- Holds the stepper that drives a toothed belt in a small linear axis.
- Datum: x along the belt from the motor's axis, y rearward from the motor's mounting face, z up from the floor plate.
- Motor: NEMA 17, 42.3 mm square, in front of the face; axis at z 23.5; four M3 on a 31 mm square, 22 mm pilot.
- Pulley behind the face, up to 16 mm across, from y 6 to 22; belt centred on y 11.
- Floor: two M4 threads at x ±13, y 19, reached from above only.
- The belt is endless. It must go on slack and then be tightened along x.
- Belt pull on the shaft: up to 40 N along x.
- A pump's base begins at y 27.
- Dry, indoors. 1,500 a year.

The motor needs an upright face and a foot that can slide, which is one bend in sheet steel. The bracket is laser cut from 1.5 mm DC01, 42 mm wide like the motor, tumbled and zinc plated.

The foot points rearward under the pulley and ends at y 25, short of the pump. Its two slots let the screws shift by 4 mm along the belt: push the bracket in, slip the belt on, draw the bracket out and tighten. At 13 mm from the axis the screws lie beside the 16 mm pulley, so a key reaches them from above.

The belt pulls parallel to the upright, the direction in which the sheet is stiffest. Its 40 N at 23.5 mm height tips the foot with 940 N mm, which loads a screw with no more than 940 / 26 = 36 N.

The 22.3 mm hole centres the motor on its pilot, and the four M3 screws only clamp.

The model, in CadQuery:

```python
"""Motor bracket. Origin: x as in the brief, but 78 mm in front of the motor's mounting face and 9.52 mm under the floor plate's top."""

import cadquery as cq

SIDES = (-1, 1)
SHEET, SHEET_R = 1.52, 1.6
M3_CLEAR = 3.4
M4_CLEAR = 4.5
FOOT_H = 8
FLOOR = FOOT_H + SHEET
BELT_Z = 33
MOTOR_Y = 78
BRACKET_W, BRACKET_TOP, BRACKET_END, BRACKET_SCREWS = 42, 55, 103, [(side * 13, 97) for side in SIDES]

X_MOTOR_SCREWS = [(x * 15.5, BELT_Z + z * 15.5) for x in SIDES for z in SIDES]  # NEMA 17 face

root = MOTOR_Y + SHEET + SHEET_R
bend_top = FLOOR + SHEET + SHEET_R

bracket = (
    cq.Workplane("YZ")
    .moveTo(BRACKET_END, FLOOR)
    .lineTo(root, FLOOR)
    .tangentArcPoint((MOTOR_Y, bend_top), relative=False)
    .lineTo(MOTOR_Y, BRACKET_TOP)
    .lineTo(MOTOR_Y + SHEET, BRACKET_TOP)
    .lineTo(MOTOR_Y + SHEET, bend_top)
    .tangentArcPoint((root, FLOOR + SHEET), relative=False)
    .lineTo(BRACKET_END, FLOOR + SHEET)
    .close()
    .extrude(BRACKET_W / 2, both=True)
    .edges("|Z and >Y")
    .fillet(2)
)

# slots to tension the belt
slots = (
    cq.Workplane("XY", origin=(0, 0, FLOOR))
    .pushPoints(BRACKET_SCREWS)
    .slot2D(4 + M4_CLEAR, M4_CLEAR)
    .extrude(SHEET)
)

motor_holes = (
    cq.Workplane("XZ", origin=(0, MOTOR_Y, 0))
    .pushPoints([(0, BELT_Z)])
    .circle(22.3 / 2)
    .pushPoints(X_MOTOR_SCREWS)
    .circle(M3_CLEAR / 2)
    .extrude(-SHEET)
)

result = bracket.cut(slots).cut(motor_holes)
```
